Leads run lengthwise above the equipment shelf of an inspection drone, and vibration would shake them against the boards. Combs at four places keep them in order.

Datum: the shelf's top at the fuselage centreline, in line with the comb's screw.

- An M3 thread lies under the shelf, 39 mm out. The driver comes from above. The shelf's edge is at least 45 mm out.
- Two 3.2 mm power leads lie on the shelf, 27.5 and 31 mm out, with a thin pair on top. Together they stand 5 mm high, and are in place before the comb.
- Signal leads of 1.8 to 2.2 mm run in columns 17, 22 and 27 mm out, at heights from 29 to 53 mm. A fourth column, 32 mm out, is kept for spare leads. They are laid in from above.
- The cover's inside is 58 mm above the shelf.
- 240 a year.

The comb has to hold down one bundle and sort four columns above it, with a single screw. I sinter it in PA12, lying on its blade; the shape needs no tool and nylon is kind to insulation.

The blade is 4 mm thick and 55 mm high, 3 mm under the cover. Four slots, 1.6 mm wide, open at the top and end 27 mm above the shelf, just under the lowest lead. Teeth of 3.4 mm stand between them. The slots are narrower than any lead, and nip it by 0.2 to 0.6 mm. At 2.2 mm they would sort the leads but not grip them: a 1.8 mm lead would have 0.4 mm of play, a 2.2 mm lead would not be squeezed at all, and the topmost, at 53 mm, could shake out over the open tips. At their length the teeth give way as a lead is pressed in. A lead low in a slot also spreads the teeth above it, so where two share a slot, the thicker one lies on top.

A notch 7.5 mm wide and 5.2 mm high drops over the power leads and traps them on the shelf. The blade starts 3.5 mm to one side of the screw's axis, so the driver passes it. The foot is 6 mm high and counterbored, which leaves 2.5 mm under the screw's head.

The part in build123d (millimetres):

```python
"""Cable comb. Its notch holds a rear arm's leads down on the shelf, and its slots grip the long signal leads. Drawn as on the left."""

from build123d import *

CLEAR = {2: 2.4, 2.2: 2.6, 2.5: 2.9, 3: 3.4, 4: 4.5, 6: 6.6}  # clearance holes by screw size
NUT_X = 39
COMB_H, COMB_T, COMB_FOOT, COMB_ROOT, LANES, LANE_W = 55, 4, 6, 27, (17, 22, 27, 32), 1.6  # the slots nip leads of 1.8 to 2.2
ARM_LANES, ARM_LANE_H = (27.5, 31), 5.2
SHELF_W = 45
WELL_D = 6.4
WELL_FLOOR = 2.5


def across(y):
    """Sketch plane square to the fuselage: (x, z), facing forward."""
    return Plane.XZ.offset(-y)


def outline(corners, plane=Plane.XY):
    """A polygon of corners (u, v) or (u, v, radius)."""
    face = Face(Wire.make_polygon([(u, v, 0) for u, v, *_ in corners]))
    for u, v, *radius in corners:
        if radius and radius[0]:
            face = face.fillet_2d(radius[0], [face.vertices().sort_by_distance((u, v, 0))[0]])
    return plane * (face if face.normal_at().Z > 0 else -face)


inner, outer, face = ARM_LANES[0] - 2, ARM_LANES[1] + 2, WELL_D / 2 + 0.3
with BuildPart() as comb:
    extrude(outline([(inner - 2.5, 0), (inner, 0), (inner, ARM_LANE_H, 1), (outer, ARM_LANE_H, 1), (outer, 0), (SHELF_W, 0), (SHELF_W, COMB_FOOT), (LANES[-1] + 4, COMB_H, 1),
                     (LANES[0] - 4, COMB_H, 1), (LANES[0] - 4, COMB_ROOT - 3, 3), (inner - 2.5, COMB_ROOT / 2, 5)], across(face + COMB_T)), COMB_T)
    with BuildSketch(across(face + COMB_T)), Locations(*((x, COMB_H) for x in LANES)):
        SlotOverall(2 * (COMB_H - COMB_ROOT), LANE_W, rotation=90)
    extrude(amount=COMB_T, mode=Mode.SUBTRACT)
    extrude(outline([(outer, -face - 2, 2), (SHELF_W, -face - 2, 2), (SHELF_W, face + COMB_T), (outer, face + COMB_T)]), COMB_FOOT)
    with Locations((NUT_X, 0, COMB_FOOT)):
        CounterBoreHole(CLEAR[3] / 2, WELL_D / 2, COMB_FOOT - WELL_FLOOR, COMB_FOOT)

result = comb.part
```
